An optical encoder on the back of a motor needs a floor that carries its circuit board and closes its cover from below, 3,000 times a year. The datum is the motor's flat end plate, at up to 95 °C, with the shaft's axis as centre. The plate has a 12 mm centring hole and M2 threads at (±9.525, 0) and (±10.2, 12.5). A 6 mm shaft turns through the middle. The 1.6 mm board must lie at 3.6 mm, with solder pins below it; its edge is an arc of 13 mm radius that runs into a square end at y = 24. The cover follows the same shape at 15 and 26 mm, with 1.5 mm walls that start at 1.9 mm. In its square end is a gap 13.5 mm wide, through which a flat cable, 12.7 × 0.9 mm, leaves centred at 8.7 mm.

The board's height sets the reader's distance from the code disc, so the base must stay flat and keep its size at 95 °C. PBT-GF30 does that and takes up little water. Moulding can form every feature in one shot. On their own, the two posts at (±9.525, 0) would stop about 0.2 mm short of the rim, and a blade of mould steel that thin and 2 mm high would soon bend or break. So a web 4 mm wide and as high as the rim joins each of these two posts to it, which leaves the steel 1 mm thick beside the web.

The floor is 1.6 mm thick and follows the cover's outline. An 11.9 mm pilot, 1 mm high, centres it in the end plate, and the 9 mm hole leaves 1.5 mm round the shaft. Four posts and a rim 1.2 mm thick carry the board at 3.6 mm, with 2 mm free below for solder pins. The posts stand at the screws, so tightening doesn't bend the board.

The rim also stands 0.1 mm inside the cover's wall and overlaps it, which makes a bent path for dust. At the square end a tongue rises to 8.25 mm, just under the flat cable, and fills the cover's gap below it.

The model, in CadQuery:

```python
"""Encoder base."""

import math
import cadquery as cq

END_PLATE_HOLE = 12
ENCODER_W = 30
ENCODER_TOP = 26
ENCODER_R = 2
ENCODER_WALL = 1.5
ENCODER_DRAFT = 1
MOULD_R = 0.4  # inside corners
BASE_T = 1.6
BASE_RIM = 1.2
BASE_HOLE = 9
BASE_PILOT_H = 1
BASE_BOSS_D = 5
BASE_WEB = (3.2, 4)  # from a post's middle into the rim, and across
BOARD_SEAT = 3.6
BOARD_T = 1.6
BOARD_TOP = BOARD_SEAT + BOARD_T
M2_CLEAR = 2.2
BASE_SCREWS = [(x * 19.05 / 2, 0) for x in (-1, 1)]
COVER_SCREWS = [(x * 10.2, 12.5) for x in (-1, 1)]
FLAT_EXIT = BOARD_TOP + 3.5
FLAT_W, FLAT_T = 12.7, 0.9


def lean(depth, draft):
    return depth * math.tan(math.radians(draft))


def posts(places, diameter, start, length, draft=0):
    """Round posts that have their diameter at z = start, and taper along their length."""
    return (
        cq.Workplane("XY", origin=(0, 0, start))
        .pushPoints(places)
        .circle(diameter / 2)
        .extrude(length, taper=draft)
    )


def encoder_outline(inset, z=0):
    """Round about the shaft and square at the cable's end."""
    half = ENCODER_W / 2 - inset
    top = ENCODER_TOP - inset
    r = max(ENCODER_R - inset, 0.5)
    return (
        cq.Workplane("XY", origin=(0, 0, z))
        .moveTo(half, 0)
        .lineTo(half, top - r)
        .tangentArcPoint((-r, r))
        .lineTo(r - half, top)
        .tangentArcPoint((-r, -r))
        .lineTo(-half, 0)
        .threePointArc((0, -half), (half, 0))
        .close()
    )


def encoder_prism(inset, start, end, draft=ENCODER_DRAFT):
    outlines = [encoder_outline(inset, start), encoder_outline(inset + lean(abs(end - start), draft), end)]
    return cq.Workplane(obj=cq.Solid.makeLoft([outline.val() for outline in outlines], True))


def cable_gate(top, play=0):
    """The gap in the wall at the cover's square end, from the floor's top up to z = top."""
    half, low = FLAT_W / 2 + 0.4 - play, BASE_T
    return (
        cq.Workplane("XZ", origin=(0, ENCODER_TOP + 1, 0))
        .polyline([(-half, low), (half, low), (half - lean(top - low, 2), top), (lean(top - low, 2) - half, top)])
        .close()
        .extrude(ENCODER_WALL + 2)
    )


def make_encoder_base():
    """z = 0 lies on the end plate. A tongue closes the cover's gate under the flat cable."""
    rim = ENCODER_WALL + 0.1
    room = (
        encoder_prism(rim + BASE_RIM, BASE_T, BOARD_SEAT, -ENCODER_DRAFT)
        .faces("<Z")
        .edges()
        .fillet(MOULD_R)
    )
    # webs fill the 0.2 between rim and posts, too thin for the mould's steel
    webs = (
        cq.Workplane("XY", origin=(0, 0, BASE_T))
        .polarArray(BASE_SCREWS[1][0], 0, 360, 2)
        .rect(*BASE_WEB, centered=(False, True))
        .extrude(BOARD_SEAT - BASE_T, taper=ENCODER_DRAFT)
    )
    tongue = FLAT_EXIT - FLAT_T / 2
    wall = encoder_prism(0, BASE_T, tongue).cut(encoder_prism(rim + 0.1, BASE_T, tongue, -ENCODER_DRAFT))
    return (
        encoder_outline(0)
        .extrude(BASE_T)
        .union(encoder_prism(rim, BASE_T, BOARD_SEAT))
        .cut(room)
        .union(posts(BASE_SCREWS + COVER_SCREWS, BASE_BOSS_D, BASE_T, BOARD_SEAT - BASE_T, ENCODER_DRAFT))
        .union(webs)
        .union(cable_gate(tongue, 0.1).intersect(wall))
        .union(posts([(0, 0)], END_PLATE_HOLE - 0.1, 0, -BASE_PILOT_H))
        .copyWorkplane(cq.Workplane("XY", origin=(0, 0, BOARD_SEAT)))
        .pushPoints([(0, 0)])
        .hole(BASE_HOLE)
        .pushPoints(BASE_SCREWS + COVER_SCREWS)
        .hole(M2_CLEAR)
    )


result = make_encoder_base()
```
